A magnet rotor for a servo motor needs a ring at each end. It gives metal to drill away for balancing, closes off the magnets, and supports the edge of the glass band wound over them.

- Shaft seat: 24.04 h6, steel; the ring is pressed on and must stay tight at 150 °C.
- Between the shaft's collar and the core there are exactly 5 mm at the front.
- Core: 54 mm across; pegs stand 0.25 mm out of its end within 19.3 mm radius.
- Magnets: 60.2 mm across, ending 0.2 mm from the ring. Their field must not be short-circuited.
- The band laps the ring by 3 mm and must run level from the magnets.
- 3,600 rpm; inertia should stay low. 20,000 rings a year.

Steel so close to the magnets' ends would short their field, so the ring is aluminium 6061-T6. It is also light and easy to drill for balance.

Aluminium grows more than the steel shaft: 24 × 11.4 × 10⁻⁶ × 130 K is 0.036 mm at 150 °C. With a 23.98 H7 bore the loosest pair would have only 0.026 mm of grip cold and let go near 115 °C, 35 K short of the target. So the bore is 23.97 H6. The loosest pair then has 0.044 mm cold and keeps 0.008 mm at 150 °C; the tightest, with 0.07 mm, stresses the bore to about 215 MPa, under the alloy's yield of 240 MPa.

The outside is 60.2 mm, level with the magnets, so the band has no step to climb. A 0.5 mm chamfer breaks the outer edge. The ring is 5 mm thick to fill the space between collar and core. On the core side a recess 42 mm across and 0.4 mm deep clears the pegs, and the rim outside it presses flat on the core.

It is turned from thick tube, which wastes less than bar, bored to H6 with a fine last cut, parted off, then faced and recessed on the second side.

The model, in CadQuery:

```python
"""Balance ring."""

import cadquery as cq

LEAD_IN = 0.5
CORE_FIT = 0.04  # rotor laminations
RING_FIT = 0.07  # bore H6; the loosest pair has 0.044 cold and keeps 0.008 at 150 C
MAGNET_D = 60.2
RING_T, RING_RECESS_D, RING_RECESS = 5, 42, 0.4  # the recess clears the pegs, and the rim bears on the pack
RING_D = MAGNET_D
RELIEF = 0.3
CORE_SEAT = 24

RING_OUTSIDE = [(RING_D / 2 - LEAD_IN, RING_T), (RING_D / 2, RING_T - LEAD_IN), (RING_D / 2, 0)]
RING_BORE = CORE_SEAT + CORE_FIT - RING_FIT
RING_INSIDE = [(RING_BORE / 2 + RELIEF, RING_T), (RING_BORE / 2, RING_T - RELIEF), (RING_BORE / 2, RING_RECESS + RELIEF), (RING_BORE / 2 + RELIEF, RING_RECESS),
               (RING_RECESS_D / 2, RING_RECESS), (RING_RECESS_D / 2 + RING_RECESS, 0)]

ring = (
    cq.Workplane("XZ")
    .polyline([*RING_OUTSIDE, *RING_INSIDE[::-1]])
    .close()
    .revolve(360, (0, 0, 0), (0, 1, 0))
)

result = ring
```
